Three of these drive a wind turbine of 585 mm tip radius, so 9,000 are made a year. The root sits on a hub seat turned 20° from the rotor's plane, reaching from 22 to 56 mm radius, under two ¼ in screws at 31 and 47 mm. A key on the seat, 6.2 mm wide at its foot and 1.8 mm high, runs from 28 to 53 mm radius, 12 mm from the screws toward the leading edge. The line of the screws passes 3 mm ahead of the rotor's axis, on that same side. A round nose cone, at most 133 mm across, covers the root. The tips should work at 7.2 times the wind speed, up to 1,500 rpm. A storm pushes each blade with 77 N. At tip radius the mast's surface is 110 mm behind the middle of the root. It lives in sun and rain, and we can't work carbon fibre.

Stiffness toward the mast decides most of this blade. I compression mould it in SMC with long glass, about 11 GPa. The root is a solid tongue, 38 mm wide and 10 mm thick, which runs out as a spine by 120 mm radius. With the storm load at two thirds of the radius, the tongue takes 77 × 0.334 = 26 N m at the edge of its seat; the thinner part further out needs its own bending test. The blade leans 10 mm upwind toward its tip, for more clearance.

Chord falls from about 115 to 16.5 mm and pitch from 20° to 1.5°. From 150 mm outward this meets the wind at roughly 4° to 6.5°.

Recesses 3.6 mm deep sink washers under the screw heads and leave 6.4 mm to clamp. A groove with 0.3 mm of play takes the key, so the root lies flat and fits only one way. The wide part is cut back round the nose cone.

CAD program (CadQuery, mm):

```python
"""Blade. The origin is on the rotor's axis, 94 mm downwind of the middle of the root; x runs downwind, z out along the blade, and the leading edge looks toward -y."""

import math

import cadquery as cq

EDGE = 0.5  # the key's corner radii are so much under half its width
DIE_DRAFT = 2
SEAT_FILLET = 0.6  # round the mouth of the key's groove
ROOT_X = -94
ROOT_LEAD = 3
ROOT_PITCH = 20
ROOT_T = 10
ROOT_WIDTH = 38
SPINE_END = 120
ROOT_OUTLINE = [(17, 23, 4), (ROOT_WIDTH / 2, 44, 20), (ROOT_WIDTH / 2, 80, 60), (8, SPINE_END, 0)]
SPINE_FALL = (72, 0.8, 100)  # its faces fall from this radius to so much a side, over this bend radius
KEY_OFFSET = 12
KEY_SECTION = (6.2, 4, 1.8)  # wide at its foot, at its top, high
KEY_SPAN = (28, 53)
KEY_PLAY = 0.3  # casting and moulding each stray 0.15, and the root must lie on its seat
ROOT_DRAFT = 0.4  # over the tongue's thickness
BLADE_SCREW_R = (31, 47)
BLADE_HOLE = 6.6
WASHER_RECESS = (13.2, 13.6, 3.6)  # at its floor, at its mouth, deep
TIP_R = 585
BLADE_ROWS = [
    (45, 52.5, -112, 117.5, 20, 5.5),
    (75, 52, -112.5, 114, 19.5, 5.5),
    (100, 48.5, -111, 106, 18.5, 6),
    (120, 43.5, -107.5, 93.5, 16.5, 6.5),
    (150, 35.5, -103, 75.5, 12.5, 6.8),
    (190, 27.5, -100.5, 59, 9.5, 6.8),
    (260, 19, -99.5, 43.5, 6.5, 6.6),
    (350, 13, -100, 31, 4.5, 5.7),
    (450, 9, -102, 23.5, 3, 4.2),
    (TIP_R, 5.5, -104.5, 16.5, 1.5, 2.4),
]
CAMBER = 0.3  # of the thickness, which leaves the windward face nearly flat
TRAILING_T = 0.9
ROOT_EDGE = [(56, 58, 0), (51.5, 47.5, 2), (17, 69, 0), (-17, 68.5, 0), (-63.5, 49, 2), (-68, 59, 0)]  # along the root's chord, radius, corner radius
ROOT_SIN, ROOT_COS = math.sin(math.radians(ROOT_PITCH)), math.cos(math.radians(ROOT_PITCH))
ROOT_PLANE = cq.Plane((ROOT_X, -ROOT_LEAD, 0), xDir=(-ROOT_SIN, -ROOT_COS, 0), normal=(-ROOT_COS, ROOT_SIN, 0))


def outline(points):
    """A closed sketch through (u, v) or (u, v, corner radius)."""
    sketch = cq.Sketch().polygon([p[:2] for p in points + points[:1]])
    for p in points:
        if len(p) > 2 and p[2]:
            sketch = sketch.reset().vertices(cq.selectors.NearestToPointSelector((p[0], p[1], 0))).fillet(p[2])
    return sketch.reset()


def faired(rows, x):
    """The row at x, on smooth curves through the given rows."""
    k = max(0, min(sum(r[0] <= x for r in rows) - 1, len(rows) - 2))

    def slope(j, i):
        a, b, c = rows[min(max(j - 1, 0), len(rows) - 3):][:3]
        p, q = (b[i] - a[i]) / (b[0] - a[0]), (c[i] - b[i]) / (c[0] - b[0])
        return p + (q - p) * (2 * rows[j][0] - a[0] - b[0]) / (c[0] - a[0]) if p and q else 0

    a, b = rows[k], rows[k + 1]
    h = b[0] - a[0]
    t = (x - a[0]) / h
    return [(1 + 2 * t) * (1 - t) ** 2 * a[i] + t * (1 - t) ** 2 * h * slope(k, i) + t * t * (3 - 2 * t) * b[i] + t * t * (t - 1) * h * slope(k + 1, i) for i in range(len(a))]


def stations(start, end, count):
    return [start + (end - start) * k / (count - 1) for k in range(count)]


def aerofoil(radius, lead, x, chord, pitch, thick):
    """A cambered four-digit section with a blunt trailing edge; its suction side is downwind."""
    angle = math.radians(pitch)
    plane = cq.Plane((x, -lead, radius), xDir=(math.sin(angle), math.cos(angle), 0), normal=(0, 0, -1))
    sides = []
    for side in (1, -1):
        points = []
        for s in stations(0, 1, 9):
            u = s * s
            half = 5 * (thick - 0.3 * TRAILING_T) * (0.2969 * s - 0.126 * u - 0.3516 * u**2 + 0.2843 * u**3 - 0.1036 * u**4) + u * TRAILING_T / 2
            points.append(plane.toWorldCoords((u * chord, 4 * CAMBER * thick * u * (1 - u) + side * half)))
        sides.append(cq.Edge.makeSpline(points, parameters=stations(0, 1, 9)))
    return cq.Wire.assembleEdges([*sides, cq.Edge.makeLine(sides[0].endPoint(), sides[1].endPoint())])


def root_key(play=0.0):
    """The key on the hub's seat; with play, its groove in the blade."""
    (foot, top, high), (near, far) = KEY_SECTION, KEY_SPAN
    sections = [
        cq.Sketch()
        .rect(foot + grown + 2 * play, far - near + grown + 2 * play)
        .vertices()
        .fillet((foot + grown) / 2 - EDGE)
        .reset()
        .moved(cq.Location((KEY_OFFSET, (near + far) / 2, level - ROOT_T / 2)))
        for level, grown in ((-high / 2, (foot - top) / 2), (high + play, top - foot))
    ]
    return cq.Workplane(ROOT_PLANE).placeSketch(*sections).loft(ruled=True)


def on_groove_mouth(edge):
    """Whether an edge bounds the key's groove where it opens in the root's seat."""
    u, v, w = ROOT_PLANE.toLocalCoords(edge.Center()).toTuple()
    return abs(w + ROOT_T / 2) < 0.01 and abs(u - KEY_OFFSET) < KEY_SECTION[0] / 2 + 1 and KEY_SPAN[0] - 1 < v < KEY_SPAN[1] + 1


first, (knee, thin, bend) = BLADE_ROWS[0][0], SPINE_FALL
radii = [first + (TIP_R - first) * (0.4 * s + 0.6 * s * s) for s in stations(0, 1, 17)]

tongue = (
    cq.Workplane("XY")
    .placeSketch(outline(ROOT_OUTLINE + [(-u, r, corner) for u, r, corner in ROOT_OUTLINE[::-1]]))
    .extrude(ROOT_T / 2, both=True, taper=DIE_DRAFT)
)
for side in (1, -1):
    fall = outline([(first, side * ROOT_T), (first, side * ROOT_T / 2), (knee, side * ROOT_T / 2, bend), (SPINE_END, side * thin), (SPINE_END, side * ROOT_T)])
    tongue = tongue.cut(cq.Workplane("YZ").placeSketch(fall).extrude(ROOT_WIDTH, both=True))

# The root is cut back round the nose cone
root_cut = (
    cq.Workplane(ROOT_PLANE)
    .placeSketch(*[
        outline([*[(u, r + draft, corner) for u, r, corner in ROOT_EDGE], (ROOT_EDGE[-1][0], 0), (ROOT_EDGE[0][0], 0)]).moved(cq.Location((0, 0, ahead)))
        for ahead, draft in ((ROOT_T, -ROOT_DRAFT), (-ROOT_T, ROOT_DRAFT))
    ])
    .loft(ruled=True)
)

blade = (
    cq.Workplane(obj=cq.Solid.makeLoft([aerofoil(*faired(BLADE_ROWS, r)) for r in radii]))
    .cut(root_cut)
    .union(tongue.val().moved(ROOT_PLANE.location))
    .cut(root_key(KEY_PLAY))
    .edges()
    .filter(on_groove_mouth)
    .fillet(SEAT_FILLET)
)

floor, mouth, deep = WASHER_RECESS
recess = cq.Solid.makeCone(floor / 2, mouth / 2, deep, cq.Vector(0, 0, -deep))
screws = cq.Workplane(ROOT_PLANE).workplane(offset=ROOT_T / 2).pushPoints([(0, r) for r in BLADE_SCREW_R])
blade = blade.cut(screws.circle(BLADE_HOLE / 2).extrude(-ROOT_T))
blade = blade.cut(screws.eachpoint(lambda loc: recess.moved(loc), True))

result = blade
```
